A robot's first axis is calibrated by a sprung pin on the turning column, which must find one exact angle on the fixed base. Design the piece on the base that the pin finds. The pin is 4 mm thick with a point of about 90°, and its raised tip passes 0.5 mm above a level that serves as datum. The base offers an upright milled pad, 26 mm wide and reaching 53 mm below the datum, with two M5 threads on its centre line, 20 and 40 mm down. The pin's path runs 5 mm in front of the pad. Only the pin's light spring loads the piece, indoors among plastic dust; 1000 are needed a year.

The pin needs a groove that centres it sideways, exactly at the datum level and 5 mm from the pad. A 10 mm plate puts the middle of its upper end on the pin's path. The block is 50 x 20 mm, so it fits on the pad with 3 mm free at each side.

It is laser-cut from S235 and zinc-plated against rust. A 90° V, 1.5 mm deep, is cut across the upper end through the full thickness. It matches the pin's point, so the pin settles on both flanks, and a small error in the path's radius doesn't matter.

Two 5.5 mm holes, 20 and 40 mm from that end, take the M5 screws. Their play lets the fitter shift the block slightly before tightening, to set the angle.

The model, in build123d:

```python
"""Gauge block, drawn lying on its pad side: x runs down from the datum level at its upper end, z away from the pad."""

import math
from typing import NamedTuple
from build123d import *

X, Y, Z = Vector(1, 0, 0), Vector(0, 1, 0), Vector(0, 0, 1)
LEAD = 0.5  # lead-in chamfer of seats, spigots and shaft ends
KEY = 3
KEY_IN_SHAFT = 1.8
NOTCH_DEPTH = 1.5
PITCH = {3: 0.5, 4: 0.7, 5: 0.8, 6: 1, 8: 1.25, 10: 1.5, 12: 1.75, 16: 2, 20: 2.5}
CLEAR = {3: 3.4, 4: 4.5, 5: 5.5, 6: 6.6, 8: 9, 10: 11, 12: 13.5, 16: 18, 20: 22}
DRILL_POINT = 140


class Seat(NamedTuple):
    """A round seat below a face; cored: the hole that is there before; above: how high metal may stand over the face; fit: H7."""
    face: Plane
    d: float
    depth: float
    cored: float = 0
    lead: float = LEAD
    above: float = 0
    fit: bool = True


class Pocket(NamedTuple):
    """A pocket or a flat whose floor is the face, cleared up to a height."""
    face: Plane
    length: float
    width: float
    corner: float
    height: float


class Groove(NamedTuple):
    """A ring groove in a face; d: its middle line."""
    face: Plane
    d: float
    width: float
    depth: float


class Keyseat(NamedTuple):
    """The round-ended seat of a key, along the face's x."""
    face: Plane
    length: float


class Notch(NamedTuple):
    """A 90 degree V along the face's x, open at both ends."""
    face: Plane
    length: float
    depth: float = NOTCH_DEPTH


def facing(at, way, across=None):
    """The plane of a face at a point that looks a given way."""
    return Plane(at, x_dir=across or (Y if abs(way.X) > 0.9 else X), z_dir=way)


MIDDLE = [(0, 0)]


def outline(plane, points):
    """A sketch through corners (u, v) or (u, v, radius)."""
    with BuildSketch(plane) as sketch:
        Polygon(*[p[:2] for p in (points if sum(a[0] * b[1] - a[1] * b[0] for a, b in zip(points, [*points[1:], points[0]])) > 0 else points[::-1])], align=None)
        for u, v, radius in (p for p in points if len(p) > 2):
            fillet(sketch.vertices().sort_by_distance((u, v, 0))[0], radius)
    return sketch.sketch


def lengthwise(plane):
    """The sketch plane (radius, height) through a face's axis."""
    return Plane(plane.origin, x_dir=plane.x_dir, z_dir=-plane.y_dir)


def turn(points, plane=Plane.XY, mode=Mode.ADD):
    """Revolves corners (radius, height) about the plane's axis."""
    return revolve(outline(lengthwise(plane), points), Axis(plane.origin, plane.z_dir), mode=mode)


def rod(d, z0, z1, plane=Plane.XY, spots=MIDDLE, mode=Mode.ADD):
    with Locations(*[plane.location * Pos(u, v, (z0 + z1) / 2) for u, v in spots]):
        Cylinder(d / 2, abs(z1 - z0), mode=mode)


def sleeve(bore, d, z0, z1, plane=Plane.XY, mode=Mode.ADD):
    turn([(bore / 2, z0), (d / 2, z0), (d / 2, z1), (bore / 2, z1)], plane, mode)


def block(x0, x1, y0, y1, z0, z1, corner=0, plane=Plane.XY, taper=0, mode=Mode.ADD):
    with BuildSketch(plane.offset(z0)) as sketch:
        with Locations(((x0 + x1) / 2, (y0 + y1) / 2)):
            RectangleRounded(x1 - x0, y1 - y0, corner) if corner else Rectangle(x1 - x0, y1 - y0)
    extrude(sketch.sketch, z1 - z0, taper=taper, mode=mode)


def machine(*features):
    """Cuts holes, seats and pockets into the part that is being built."""
    for f in features:
        if isinstance(f, Pocket):
            block(-f.length / 2, f.length / 2, -f.width / 2, f.width / 2, 0, f.height, f.corner, f.face, mode=Mode.SUBTRACT)
        elif isinstance(f, Groove):
            sleeve(f.d - f.width, f.d + f.width, -f.depth, 0, f.face, Mode.SUBTRACT)
        elif isinstance(f, Keyseat):
            with BuildSketch(f.face) as slot:
                SlotOverall(f.length, KEY)
            extrude(slot.sketch, KEY_IN_SHAFT, both=True, mode=Mode.SUBTRACT)
        elif isinstance(f, Notch):
            across = Plane(f.face.origin, x_dir=f.face.y_dir, z_dir=f.face.x_dir)
            extrude(outline(across, [(0, -f.depth), (f.depth + 1, 1), (-f.depth - 1, 1)]), f.length / 2, both=True, mode=Mode.SUBTRACT)
        elif isinstance(f, Seat):
            mouth = [(f.d / 2, -f.lead), (f.d / 2 + f.lead, 0), (0, 0)] if f.lead else [(f.d / 2, f.above), (0, f.above)]
            turn([(0, -f.depth), (f.d / 2, -f.depth), *mouth], f.face, Mode.SUBTRACT)
        else:
            r, depth = (f.d - PITCH[f.d] if f.thread and not f.through else f.d) / 2, f.depth + 0.5 * (f.through or f.reamed)
            line = [(0, -depth - r / math.tan(math.radians(DRILL_POINT / 2))), (r, -depth)]
            if f.thread and not f.through:
                line += [(r, -f.thread), (f.d / 2, -f.thread)]
            line += [(f.d / 2, -f.sink[1]), (f.sink[0] / 2, -f.sink[1]), (f.sink[0] / 2, 0)] if f.sink[0] else [(f.d / 2, 0)]
            drill = turn([*line, (0, 0)], mode=Mode.PRIVATE)
            with Locations(*[f.face.location * Pos(u, v) for u, v in f.spots]):
                add(drill, mode=Mode.SUBTRACT)


BLOCK_W = 20
BLOCK_H = 50
BLOCK_T = 10
BLOCK_SPOTS = [(20, 0), (40, 0)]
BLOCK_NOTCH = Notch(facing((0, 0, BLOCK_T / 2), -X, Z), BLOCK_T + 2)

with BuildPart() as gauge:
    block(0, BLOCK_H, -BLOCK_W / 2, BLOCK_W / 2, 0, BLOCK_T)
    rod(CLEAR[5], 0, BLOCK_T, spots=BLOCK_SPOTS, mode=Mode.SUBTRACT)
    machine(BLOCK_NOTCH)

result = gauge.part
```
